A belt and two guide rails run along the front of a machine's crossbeam. They need a cover past which the carriage can still travel. Datum: mid-length, mid-height, and the plane on which the rails lie; distances are forward of it.
- The carriage plate runs 16 to 26 mm forward and passes out above and below the cover.
- Its arms then reach forward over and under the cover, from 61 mm above and below mid-height.
- The arms carry a tool plate whose rear face is 43 mm forward. The tool reaches 193 mm to each side of the middle.
- The beam's top and bottom edges reach 13 mm forward.
- End plates, 420 mm apart over their outer faces, reach 38.3 mm forward; the cover hides their front edges. From 48 mm above and below mid-height, their corners are cut back at 45°.
- Four pillars on the beam take the cover's screws. They have M4 threads, stand 201 mm to each side of the middle and 40 mm above and below mid-height, and end 38.5 mm forward.
- Leave as little open beside the carriage as its travel allows.
- The cover comes off for greasing every three months.
- Number needed: 300 a year.

The cover has to fit between the end plates and the passing tool plate. Its outer face is 40 mm forward, 3 mm behind the tool plate, and its 1.5 mm thickness leaves 0.2 mm to the end plates.

The face is 98 mm high. Above and below, an edge is folded back at 45°, which brings the height to 119 mm and leaves 1.5 mm to the arms. The folds also narrow the slots for the carriage. A flat sheet would leave 25.5 mm between cover and beam; the folded edges leave 15.4 mm, and pass the carriage by 2.4 mm. They stiffen the 420 mm length too.

Four M4 pan heads hold it. They stand 3.1 mm proud, more than the 3 mm in front of the cover, so they sit 201 mm from the middle, where the tool doesn't reach. With them out, the cover slides off sideways behind the tool plate for greasing.

It is DC01, laser cut, folded twice and powder coated.

The model, in FreeCAD:

```python
"""Beam cover. The origin is at mid-length and mid-height in its outer face, 40 mm forward of the brief's datum; y runs back to the beam, z up."""

import math
import FreeCAD as App
import Part
from FreeCAD import Vector

BACK = Vector(0, 1, 0)
SIDES = (-1, 1)
SHEET = 1.5
BASE_W = 420
BEAM_COVER_FACE, BEAM_COVER_EDGE, BEAM_COVER_SCREWS = 98, 10.5, (402, 80)
CLEARANCE = {2.5: 2.9, 3: 3.4, 4: 4.5, 5: 5.5, 6: 6.6, 8: 9}


def grid(dx, dy, x=0, y=0):
    return [(x + a * dx / 2, y + b * dy / 2) for a in SIDES for b in SIDES]


def long_edges(shape, y):
    """Edges along the whole width at depth y behind the front face."""
    return [e for e in shape.Edges if abs(e.Length - BASE_W) < 1e-3 and abs(e.CenterOfMass.y - y) < 1e-3]


half, edge = BEAM_COVER_FACE / 2, BEAM_COVER_EDGE

# Section with sharp bends; both edges are folded back by 45 degrees
inner = half - SHEET * math.tan(math.radians(22.5))
step = SHEET / math.sqrt(2)
points = [
    (edge, half + edge), (0, half), (0, -half), (edge, -half - edge),
    (edge + step, -half - edge + step), (SHEET, -inner), (SHEET, inner), (edge + step, half + edge - step),
]
profile = Part.makePolygon([Vector(-BASE_W / 2, y, z) for y, z in points + points[:1]])
cover = Part.Face(profile).extrude(Vector(BASE_W, 0, 0))

# Bends: the inside radius is the sheet thickness
cover = cover.makeFillet(2 * SHEET, long_edges(cover, 0))
cover = cover.makeFillet(SHEET, long_edges(cover, SHEET))

# Clearance holes for the M4 screws
holes = [Part.makeCylinder(CLEARANCE[4] / 2, SHEET + 2, Vector(x, -1, z), BACK) for x, z in grid(*BEAM_COVER_SCREWS)]
cover = cover.cut(holes)

result = cover
Part.show(result)
```
